- Houses the display and right-hand camera window on a mower's right shoulder.
- Datum: the floor under the drive axle. x is positive to the mower's left, y toward the tail, z up, in mm.
- Body shell underneath: its flank is at x −235 at z 140 and leans in by 4°, then turns in as a shoulder. Wells in it, 9.8 across, take the pod's bosses, and 4.2 × 13 thread-forming screws come up through their 3 mm floors, whose tops are at (−68, −215, 284), (−68, −293, 272), (−200, −183, 258) and (−200, −326, 236).
- Display: 108 × 108 × 4, centred at (−146, −254).
- Lens with light guide round it: 2.4 thick, x −217 to −49, y −334 to −175, flush with the top. The guide's web reaches 4.5 below the top.
- Camera window: 70 long and 24 to 36 high, centred at y −281, z 212, facing outward. Its bezel is 1.55 larger all round and is glued in from behind, by a flange 5 larger all round than the window.
- Top cover: meets the front, inner and rear sides, 306 high at most.
- Sun, rain, leaning hands. 60,000 a year.

One moulding wraps from the shoulder down the flank, so display and camera share a housing and there is no joint between them to line up. ASA stands the sun, and the outer walls are about 3 mm. The pocket's floor is thinner: 1.7 mm under the lens and 2 mm under the guide's web. The tool opens up and down, with one slide for the camera window.

The top slopes forward and has a pocket 2.5 mm deep for the lens and its light guide. A deeper step takes the guide's web. The opening below is 112 mm square, which leaves the display 2 mm all round.

Four bosses take screws from below. The two inner ones are 11 and 13 mm long. The outer two reach 33 and 37 mm down to the shoulder, and solid bosses of that length would sink and cool slowly. I core them from above as well, where the lens hides the holes.

The pod stands 4.5 mm proud of the flank and keeps 0.3 mm from the shell. The top 8 mm is set in by 0.4 mm, which draws a line round the pod, and its upper edge is rounded.

The model, in CadQuery:

```python
"""Display pod."""

import math
import cadquery as cq


def rect(x0, x1, y0, y1):
    return [(x0, y0), (x1, y0), (x1, y1), (x0, y1)]


SIDES = (1, -1)
WALL = 3  # outer mouldings
PILOT = 3.5
BOSS = 8.4
FOOT_Z = 140
FLANK_X = 235
FLANK_LEAN = 4
FOOT = [(0, -559, 176), (58, -555, 177), (112, -538, 182), (160, -506, 191), (197, -472, 199), (224, -433, 207), (FLANK_X, -380, 216), (FLANK_X, -310, 229),
        (FLANK_X, -240, 242), (FLANK_X, -170, 255), (224, -92, 267), (196, -20, 277), (153, 45, 283), (104, 87, 285), (52, 106, 286), (0, 111, 286)]
SHOULDER = [(0, -520, 191), (50, -516, 192), (94, -500, 199), (130, -475, 212), (155, -446, 232), (169, -410), (174, -365), (175, -305),
            (173, -240), (169, -170), (161, -98), (151, -33), (129, 27), (91, 64), (45, 80), (0, 85)]
FLANK = (6, 9)  # the flank is flat between these stations
CREASE_R = 12
CROWN_Z, CROWN_Y, CROWN_ALONG, CROWN_ACROSS = 306, -30, 1780, 1400  # the top's highest point and its two radii
DECK = WALL + 0.2  # the shell's deck lies this far under the crown
SIDE_WINDOW = [(-35, -12), (35, -18), (35, 18), (-35, 12)]
RIGHT_WINDOW = (-281, 212)  # y, z
POD_Y, POD_INNER, POD_PROUD = (-340, -169), -44, 4.5
POD_TOP, POD_BLENDS, POD_SLOPE, POD_TOP_Y = [(-246, 279), (-222, 297), (-80, 305), (-25, 300)], (8, 40), 0.125, -175
LENS = [(-217, -334), (-78, -334), (-49, -308), (-49, -194), (-76, -175), (-217, -175)]
LENS_T = 2.4
POD_SEAM, POD_STEP, POD_R, POD_RECESS_Z = 8, 0.4, 2.5, 150  # a line round the pod under its rounded top, and the foot of the recess under its window
WEB_X = -84
WEB_FOOT = 4.5
DISPLAY_AT, DISPLAY_SIZE = (-146, -254), 108
POD_SCREWS = [(-68, -215, 284), (-68, -293, 272), (-200, -183, 258), (-200, -326, 236)]


def slope(degrees):
    return math.tan(math.radians(degrees))


def outline(points, radius=0, grow=0, z=0):
    """A polygon with rounded corners, grown outward."""
    p = [cq.Vector(x, y, z) for x, y in points]
    hand = math.copysign(1, sum(a.cross(b).z for a, b in zip(p, p[1:] + p[:1])))
    corners = []
    for before, at, after, r in zip(p[-1:] + p, p, p[1:] + p[:1], radius if isinstance(radius, list) else [radius] * len(p)):
        a, b = (at - before).normalized(), (after - at).normalized()
        na, nb = (cq.Vector(v.y, -v.x, 0) * hand for v in (a, b))
        at, turn = at + (na + nb) * (grow / (1 + a.dot(b))), math.atan2(a.cross(b).z, a.dot(b)) * hand
        r = r and max(r + math.copysign(1, turn) * grow, 0.4)
        leg = r * math.tan(abs(turn) / 2)
        corners.append((at - a * leg, at + (b - a).normalized() * (r * (1 / math.cos(turn / 2) - 1)), at + b * leg, r))
    edges = []
    for (start, middle, end, r), following in zip(corners, corners[1:] + corners[:1]):
        if r:
            edges.append(cq.Edge.makeThreePointArc(start, middle, end))
        edges.append(cq.Edge.makeLine(end, following[0]))
    return cq.Wire.assembleEdges(edges)


def prism(points, radius, z0, z1, draft=0, grow=0, plane=cq.Plane.XY()):
    """The outline at z0, narrowing by the draft toward z1."""
    sections = [(z0, grow), (z1, grow - abs(z1 - z0) * slope(draft))]
    return cq.Solid.makeLoft([outline(points, radius, g, z).moved(cq.Location(plane)) for z, g in sections], True)


def box(x0, x1, y0, y1, z0, z1):
    return cq.Solid.makeBox(x1 - x0, y1 - y0, z1 - z0, cq.Vector(x0, y0, z0))


def post(d, z0, z1, x, y, draft):
    """A round boss or hole, d across at z0, narrowing by the draft toward z1."""
    return cq.Solid.makeCone(d / 2, d / 2 - (z1 - z0) * slope(draft), z1 - z0, cq.Vector(x, y, z0), cq.Vector(0, 0, 1))


def pilot(z0, z1, x, y):
    """The cored hole of a thread-forming screw that enters at z0."""
    return post(PILOT, z0, z1, x, y, 0.6)


def crown_height(x, y):
    return CROWN_Z - x ** 2 / (2 * CROWN_ACROSS) - (y - CROWN_Y) ** 2 / (2 * CROWN_ALONG)


def crown(drop):
    """All that lies under the crowned top, lowered by the drop."""
    points = [[cq.Vector(x, y, crown_height(x, y) - drop) for y in range(-610, 151, 38)] for x in range(-290, 291, 29)]
    face = cq.Face.makeSplineApprox(points, tol=1e-3, minDeg=3, maxDeg=8)
    return cq.Solid.extrudeLinear(face, cq.Vector(0, 0, -400))


def drawn_in(stations, insets, heights, flat=False):
    """Half a plan, each station moved inward and set to its height."""
    plan = [cq.Vector(p[0], p[1], 0) for p in stations]
    around = [cq.Vector(-plan[1].x, plan[1].y, 0), *plan, cq.Vector(-plan[-2].x, plan[-2].y, 0)]
    ways = [cq.Vector(0, 1, 0) if flat and FLANK[0] <= k <= FLANK[1] else (b - a).normalized() for k, (a, b) in enumerate(zip(around, around[2:]))]
    return [p + cq.Vector(-w.y * d, w.x * d, z) for p, w, d, z in zip(plan, ways, insets, heights)]


def ring(half):
    """The closed curve through half a plan and its mirror image: nose, flank and tail."""
    edges, (a, b) = [], FLANK
    for s in SIDES:
        p = [cq.Vector(s * v.x, v.y, v.z) for v in half]
        front, rear = p[a + 1] - p[a], p[b] - p[b - 1]
        runs = [(p[:a + 1], cq.Vector(p[1].x, 0, 0), front * 0.8),
                (p[a:b + 1], front, rear),
                (p[b:], rear * ((p[b + 1] - p[b]).Length / rear.Length), cq.Vector(-p[-2].x, 0, 0))]
        edges += [cq.Edge.makeSpline(run, tangents=[t0, t1], parameters=list(range(len(run))), scale=False) for run, t0, t1 in runs]
    return cq.Wire.assembleEdges(edges)


def flank_x(z):
    return FLANK_X - (z - FOOT_Z) * slope(FLANK_LEAN)


def flank_plane(y, z, proud=0):
    """On the right flank, its z outward and its x toward the tail."""
    return cq.Plane(origin=(-flank_x(z) - proud, y, z), xDir=(0, 1, 0), normal=(-1, 0, slope(FLANK_LEAN)))


def blended(rings, radius):
    """A loft through the rings, rounded along the second one."""
    body = cq.Solid.makeLoft(rings, True)
    middles = [curve.positionAt(0.5) for curve in rings[1].Edges()]
    return body.fillet(radius, [min(body.Edges(), key=lambda edge: (edge.positionAt(0.5) - middle).Length) for middle in middles])


def skin(inset, riser=1.5):
    """The body under the top cover as one solid: upright flank, shoulder, riser and crowned deck."""
    crease = [z - 0.7 * inset for _, _, z in FOOT]
    shoulder = [(p[2] if p[2:] else crown_height(*p) - DECK - 2) - 0.7 * inset for p in SHOULDER]
    rings = [ring(drawn_in(FOOT, [inset + FLANK_X - flank_x(100)] * len(FOOT), [100] * len(FOOT), True)),
             ring(drawn_in(FOOT, [inset + FLANK_X - flank_x(z) for z in crease], crease, True)),
             ring(drawn_in(SHOULDER, [inset] * len(SHOULDER), shoulder)),
             ring(drawn_in(SHOULDER, [inset + (330 - z) * slope(riser) for z in shoulder], [330] * len(SHOULDER)))]
    return blended(rings, CREASE_R - inset).intersect(crown(DECK + inset))


def side_window():
    plane = flank_plane(*RIGHT_WINDOW, POD_PROUD).rotated((0, 0, -2))
    return prism(SIDE_WINDOW, 2, -3.2, 3, -5, 1.7, plane)


def pod_plan(z):
    outer, end = -flank_x(z) - POD_PROUD, (z - 290) * slope(1)
    front, rear = POD_Y[0] + end, POD_Y[1] - end
    return [(outer, front), (POD_INNER - 28, front), (POD_INNER - end, front + 26), (POD_INNER - end, rear - 20), (POD_INNER - 27, rear), (outer, rear)]


def pod_sides(grow):
    return cq.Solid.makeLoft([outline(pod_plan(z), [3.5, 9, 9, 9, 9, 3.5], grow, z) for z in (120, 320)], True)


def pod_top(drop):
    """All that lies under the pod's sloping top, with its bevel at each side."""
    section = [(x, z - drop + POD_SLOPE * (-130 - POD_TOP_Y)) for x, z in [(-300, 238), *POD_TOP[1:], (20, 290), (20, 90), (-300, 90)]]
    wire = outline(section, [0, *POD_BLENDS, 0, 0, 0, 0], 0, 130).moved(cq.Location(cq.Plane.XZ()))
    return cq.Solid.extrudeLinear(cq.Face.makeFromWires(wire, []), cq.Vector(0, -260, -260 * POD_SLOPE))


def pod_form(inset, top):
    return pod_sides(-inset).intersect(pod_top(top)).Solids()[0]


def web_zone(grow, depth):
    """The light guide's web, and all above it, down to this depth under the pod's top."""
    return prism(LENS, 4, 260, 320, 0, grow).cut(box(WEB_X + grow, 0, -400, -100, 250, 330)).cut(pod_top(depth))


def pod_recess():
    (y, z), half = RIGHT_WINDOW, SIDE_WINDOW[1][0]
    return prism(rect(-half, half, 10, z - POD_RECESS_Z), 2, -0.7, 1, -20, plane=flank_plane(y, z, POD_PROUD))


# the rim of the top, without the lines that run along the top itself
top_rim = (cq.selectors.BoxSelector((-300, -400, 200), (0, -100, 330), boundingbox=True)
           - cq.selectors.BoxSelector((-226, -300, 200), (-60, -200, 330)))

pod = (
    cq.Workplane(obj=pod_form(POD_STEP, 0))
    .edges(top_rim).fillet(POD_R)
    .union(pod_form(0, POD_SEAM))
    .cut(pod_form(WALL, 4.2).cut(web_zone(2.2, WEB_FOOT + 2.1)))
    .cut(skin(-0.3))
    .cut(box(-300, 0, -400, -100, 100, FOOT_Z + 0.5))
)
for x, y, z in POD_SCREWS:
    pod = pod.union(post(BOSS, z, 320, x, y, -0.6).intersect(pod_top(3)))

display = (
    cq.Workplane(origin=(*DISPLAY_AT, 265))
    .rect(DISPLAY_SIZE + 4, DISPLAY_SIZE + 4).extrude(55)
    .edges("|Z").fillet(4)
)
pod = (
    pod.cut(prism(LENS, 4, 260, 320, 0, 0.15).cut(pod_top(LENS_T + 0.1)))
    .cut(web_zone(0.15, WEB_FOOT + 0.1))
    .cut(display)
    .cut(side_window())
    .cut(pod_recess())
)
for x, y, z in POD_SCREWS[:2]:
    pod = pod.cut(pilot(z, z + 14, x, y).intersect(pod_top(4.6)))
for x, y, z in POD_SCREWS[2:]:  # the long bosses are cored from under the lens
    pod = pod.cut(pilot(z, z + 14, x, y)).cut(post(4.2, z + 14, 320, x, y, -0.8))

result = pod
```
